- Three jobs at a wafer robot's shoulder: clamp the turret's cover, close the joint with a narrow gap, and end the arm's swing.
- Datum: shoulder axis, top of the cover at z 0.
- A reducer flange, Ø84 mm, stands on z 0. Under the 4 mm cover, a stand has four M3 threads on Ø94 mm at 45°.
- The arm's link turns above: underside at z 3.5 mm, with a Ø110 mm cavity, toward the elbow open to radius 63 mm. A belt flange of Ø99 mm stands in it from z 7 mm.
- The link's underside has a curved groove, 4 mm wide and 3.2 mm deep, on radius 59.5 mm. It spans 153° between its end centres, opposite the elbow.
- Swing: ±70° from pointing away from the turret's middle, stopping about 2° later. Drive peak 34 N m.
- A fan draws air inward; nothing may rub.
- 600 a year, two per robot.

A rubbing seal would shed particles above the turret, so the ring only comes close to the link. Its Ø125 mm disc is 3 mm thick and ends 0.5 mm under the link. A lip of Ø108 mm rises 4.5 mm into the link's cavity, 1 mm from its wall and 2 mm outside the belt flange. Toward the elbow, the disc's edge stops 0.5 mm short of the opening's.

The Ø84.2 mm bore centres the ring on the reducer's flange. Four countersunk M3 screws pass through the cover into the stand and clamp it; their heads stay below the moving parts.

The stop is a lug on the ring, 3 mm wide and 3 mm high, on the side toward the turret's middle. It spans 9° between its end centres, so the 153° groove lets the link go about 72° each way. At the drive's peak it takes 34 / 0.0595 = 570 N.

Ring, lip and lug are one piece of 304 stainless, turned from hollow bar. The step round the lug is then milled away.

The model, in OpenSCAD:

```openscad
// Shoulder ring. Clamps the turret cover; its lip runs inside the link as a gap seal, and its lug ends the link's swing.

$fn = 96;
eps = 0.01;

CLEAR_M3 = 3.4;
REACH_GEAR_OD = 84;
RING_SCREWS = circle_of(94, 4, 45);
RING_D = 125;
RING_T = 3;
RING_LIP = [51.5, 54, 8];  // inner radius, outer radius, top
LUG_R = 59.5;
LUG_W = 3;
LUG_H = 3;
LUG_ARC = 9;

function polar(radius, angles, about = [0, 0]) =
    [for (a = angles) about + radius * [cos(a), sin(a)]];

function circle_of(pcd, count, start = 0) =
    polar(pcd / 2, [for (k = [0 : count - 1]) start + 360 * k / count]);

module disc(d, z0, z1) {
    translate([0, 0, z0])
        cylinder(d = d, h = z1 - z0, $fn = 360);
}

// For ISO 10642 heads, 2.24 d across.
module countersink(m, clear, depth) {
    translate([0, 0, -depth - eps])
        cylinder(d = clear, h = depth + 2 * eps);
    // The 45 degree cone runs on past the face.
    translate([0, 0, -0.62 * m])
        cylinder(r1 = m / 2, r2 = 1.12 * m + eps, h = 0.62 * m + eps);
}

// An arc behind the shoulder, with round ends.
module stop_track(arc, width) {
    a0 = 180 - arc / 2;
    a1 = 180 + arc / 2;
    steps = 12;
    cap = 48;
    polygon(concat(
        polar(LUG_R + width / 2, [for (k = [0 : steps]) a0 + arc * k / steps]),
        polar(width / 2, [for (k = [1 : cap - 1]) a1 + 180 * k / cap], polar(LUG_R, [a1])[0]),
        polar(LUG_R - width / 2, [for (k = [0 : steps]) a1 - arc * k / steps]),
        polar(width / 2, [for (k = [1 : cap - 1]) a0 + 180 + 180 * k / cap], polar(LUG_R, [a0])[0])
    ));
}

module ring() {
    inner = RING_LIP[0];
    outer = RING_LIP[1];
    high = RING_LIP[2];

    difference() {
        union() {
            disc(RING_D, 0, RING_T);
            disc(2 * outer, 0, high);
        }
        disc(2 * inner, RING_T, high + eps);
        disc(REACH_GEAR_OD + 0.2, -eps, RING_T + eps);
        for (p = RING_SCREWS)
            translate([p[0], p[1], RING_T])
                countersink(3, CLEAR_M3, RING_T);
    }

    translate([0, 0, RING_T - eps])
        linear_extrude(LUG_H + eps)
            stop_track(LUG_ARC, LUG_W);
}

ring();
```
